Design the tube of a pulling hydraulic cylinder that balances a robot's arm. A 60 mm piston, 28 mm long with its nose, strokes 257 mm in it, and the ends need another 13 mm between them for overrun. At the rear, a 90 mm disc with a spigot 59.9 mm across and 8 mm long is to be joined for good. At the front, a gland enters by 12 mm and seals with an O-ring centred 6 mm inside the front face. Eight M8 screws on a 75 mm circle hold gland and manifold to this face and reach 15 mm into it. Oil works at 150 to 230 bar and the pull is up to 46.5 kN. The outside is hosed down. 1,500 a year are needed.

The length adds up from the rear: 8 mm of spigot, 257 of stroke, 28 of piston, 13 of overrun and 12 of gland make 318 mm.

Cold-drawn S355 tube is close to size and welds well. The screws set the wall, not the pressure. At 60 mm bore and 90 mm outside, the 75 mm circle runs through the middle of the wall and leaves 3.5 mm beside each M8 thread, or 2.5 mm right at the front edge. Hoop stress at the bore is then only 23 × (45² + 30²) / (45² − 30²) = 60 MPa.

The bore is ground for the piston seal. Its front edge opens to 62 mm over 3 mm, so that seals slide in uncut and the gland's ring still lies in the plain bore. The rear edge is bevelled 8 mm deep and 5 mm along for the weld: 46,500 N over 2,060 mm² is 23 MPa. Paint follows welding.

The model, in CadQuery:

```python
"""Barrel. Its axis is z: the rear end lies at z = 90, and the front face at z = 408."""

import cadquery as cq

PITCH = 1.25  # ISO 261

# cylinder
bore = 60
d = 90
low, high = 90, 408
size, count, bolt_circle = 8, 8, 75  # screws

deep, side = 8, 5  # for the weld between the barrel and its end


def barrel_profile(bore):
    """The mouth has a lead-in of 1 in 3 for the seals."""
    mouth = bore / 2 + 1
    return [
        (mouth, high),
        (d / 2, high),
        (d / 2, low + side),
        (d / 2 - deep, low),
        (bore / 2, low),
        (bore / 2, high - 3 * (mouth - bore / 2)),
    ]


profile = barrel_profile(bore)
piece = cq.Workplane("XZ").polyline(profile).close().revolve(360, (0, 0, 0), (0, 1, 0))

# tapped holes in the front face
tap_depth = 18
depth = tap_depth + 3 * PITCH
r = round(size - PITCH + 0.01, 1) / 2

drill = (
    cq.Workplane("XZ")
    .polyline([
        (0, 0.5),
        (size / 2, 0.5),
        (size / 2, -tap_depth),
        (r, -tap_depth),
        (r, -depth),
        (0, -depth - 0.6 * r),
    ])
    .close()
    .revolve(360, (0, 0, 0), (0, 1, 0))
    .val()
)

holes = (
    cq.Workplane("XY", origin=(0, 0, high))
    .polarArray(bolt_circle / 2, 180 / count, 360, count)
    .eachpoint(lambda place: drill.moved(place), useLocalCoordinates=True)
)

result = piece.cut(holes)
```
